One finger of a small indoor claw swings through 55° on a fixed pivot, and this is the bearing between them. The finger's lever is acetal, 5 mm thick, with a reamed 6 mm bore; an M3 pan-head screw, 5.6 mm across its head, goes through the pivot into a flat face on the frame. The screw must be fully tight while the lever stays free, the load across the pivot reaches 40 N, the fingertip hangs 64 mm below it, and we need 200 a year without any lubrication.

To keep the screw tight and the lever free, the screw must clamp something longer than the lever is thick. A brass sleeve 5.4 mm long under its flange leaves 0.4 mm of end play on the 5 mm lever.

The journal is 5.94 mm in the 6 mm bore. That 0.06 mm of clearance over 5 mm lets the tip nod by about 0.06 / 5 x 64 = 0.8 mm, little enough for a soft grip. Pressure is 40 / (5 x 5.94) = 1.3 MPa, which brass and acetal bear dry.

A flange 9 mm across and 1 thick keeps the lever on and seats the screw's head. The bore is 3.2 mm, which leaves a wall of 1.4. All of it is turned and drilled from bar and parted off, and the flange is then faced. A 0.3 mm chamfer at the other end leads it into the lever.

The part in FreeCAD (millimetres):

```python
"""Finger bush. Clamped to the claw frame; the finger's lever (the sector) turns on it"""

import FreeCAD as App
import Part
from FreeCAD import Vector

SECTOR_T = 5
BUSH_D, BUSH_BORE, BUSH_PLAY, BUSH_FLANGE, BUSH_FLANGE_T = 6, 3.2, 0.2, 9, 1
BUSH_L, BUSH_JOURNAL = SECTOR_T + 2 * BUSH_PLAY, BUSH_D - 0.06  # runs in a reamed bore

profile = [(BUSH_BORE / 2, 0), (BUSH_JOURNAL / 2 - 0.3, 0), (BUSH_JOURNAL / 2, 0.3), (BUSH_JOURNAL / 2, BUSH_L), (BUSH_FLANGE / 2, BUSH_L),
           (BUSH_FLANGE / 2, BUSH_L + BUSH_FLANGE_T), (BUSH_BORE / 2, BUSH_L + BUSH_FLANGE_T)]
points = [Vector(x, 0, z) for x, z in profile]
bush = Part.Face(Part.makePolygon(points + points[:1])).revolve(Vector(0, 0, 0), Vector(0, 0, 1), 360)

result = bush
Part.show(result)
```
